- Job: drive a camera dolly along a polished steel rail by friction, quietly.
- Rail: round, 32 mm across, lying square to the wheel's axle. Its axis is 43.5 mm below the wheel's, in the wheel's middle plane.
- Hub: aluminium, 66 mm across and 44 mm wide. It has a V-groove 33.9 mm wide at the rim, narrowing to 21.2 mm at a diameter of 42 mm. Its rims are knurled to key the tyre.
- Press-on force: 112 N, which can't be raised.
- Drive force needed: 91 N, either way, with a friction coefficient of 0.6 on clean rails and 0.42 on dusty ones.
- Speed: up to 286 rpm, with frequent starts and stops.
- The nearest part, a running wheel, comes within 44 mm of the wheel's axis.
- Dusty rails, 5 to 40 °C.
- 200 a year.

A flat tread would grip with 0.6 × 112 = 67 N, and 91 N is needed. The tread therefore has a V-groove that wedges on the rail. With flanks 28° from the wheel's plane, they press with 112/sin 28° = 239 N and grip with 143 N on clean rails. On dusty ones they grip with 0.42 × 239 = 100 N, still more than 91 N.

The rail touches the flanks 36 mm from the axle. The groove's floor has a radius of 25 mm, which leaves 2.5 mm over the rail's crown, so a new tyre doesn't bottom and lose its wedge. Wear lowers the wheel on the rail by 1/sin 28° = 2.1 times what each flank loses, so the tyre would bottom after about 1.2 mm. It is replaced when its flanks have lost 1 mm.

The material is TPU, which grips, runs quietly and resists wear. In the groove it is an even 4 mm thick over the hub's flanks. The metal has to back it where the rail presses: the line of pressure reaches the hub's side of the tyre 36 − 4 × sin 28° = 34.1 mm from the axle. A hub 66 mm across ends at 33 mm, 1.1 mm short of that line, and the tyre's lips could spread. The tyre's seat on the hub's rims is therefore 72 mm across, which carries the metal 1.9 mm past the line. The hub's designer is asked to enlarge the rims from 66 to 72 mm to match, with the hub's flanks carried on at the same slope to a groove 37.1 mm wide. This must be done before any tyre is moulded, since on the 66 mm hub its lips would still lack backing. The outside is 80 mm across and 44 mm wide, 4 mm clear of the nearest part, with 2 mm edge radii.

It is moulded directly on the hub with 0.5 mm extra in the groove, which is then turned true to the bearings.

The model, in FreeCAD:

```python
"""Drive tyre. It is moulded with stock in its groove, and turned true on its hub."""

import math
import FreeCAD as App
import Part
from FreeCAD import Vector

RAIL_D = 32
TYRE_GIVE = 0.1  # under load
HUB_D = 72  # its rims back the tyre where the rail presses
TYRE_D = 80
TYRE_W = 44
TYRE_EDGE = 2
TYRE_T = 4
ROLL_R, GROOVE_FLANK, GROOVE_ROOT = 36, 28, 25
GROOVE_TOUCH = [(RAIL_D / 2 - TYRE_GIVE) * f(math.radians(GROOVE_FLANK)) for f in (math.cos, math.sin)]  # beside and above the rail's axis


def turned(*corners):
    """Revolves a half section (radius, z) about z."""
    points = [Vector(r, 0, z) for r, z in corners]
    face = Part.Face(Part.makePolygon(points + points[:1]))
    return face.revolve(Vector(0, 0, 0), Vector(0, 0, 1), 360)


def groove(under, rim):
    """The drive wheel's groove as (radius, z) from one edge of a rim to the other, so far under the tread."""
    flank = math.radians(GROOVE_FLANK)
    side = [(r, GROOVE_TOUCH[0] + under / math.cos(flank) + (r - ROLL_R) * math.tan(flank)) for r in (rim, GROOVE_ROOT - under)]
    return [(r, -z) for r, z in side] + side[::-1]


stock = 0

side, rim = TYRE_W / 2, TYRE_D / 2
tread = turned((HUB_D / 2, -side), (rim, -side), *groove(-stock, rim), (rim, side), (HUB_D / 2, side), *groove(TYRE_T, HUB_D / 2)[::-1])
edges = [
    e for e in tread.Edges
    if isinstance(e.Curve, Part.Circle)
    and abs(e.Curve.Radius - rim) < 1e-4
    and abs(abs(e.Curve.Center.z) - side) < 1e-4
]
tread = tread.makeFillet(TYRE_EDGE, edges)

result = tread
Part.show(result)
```
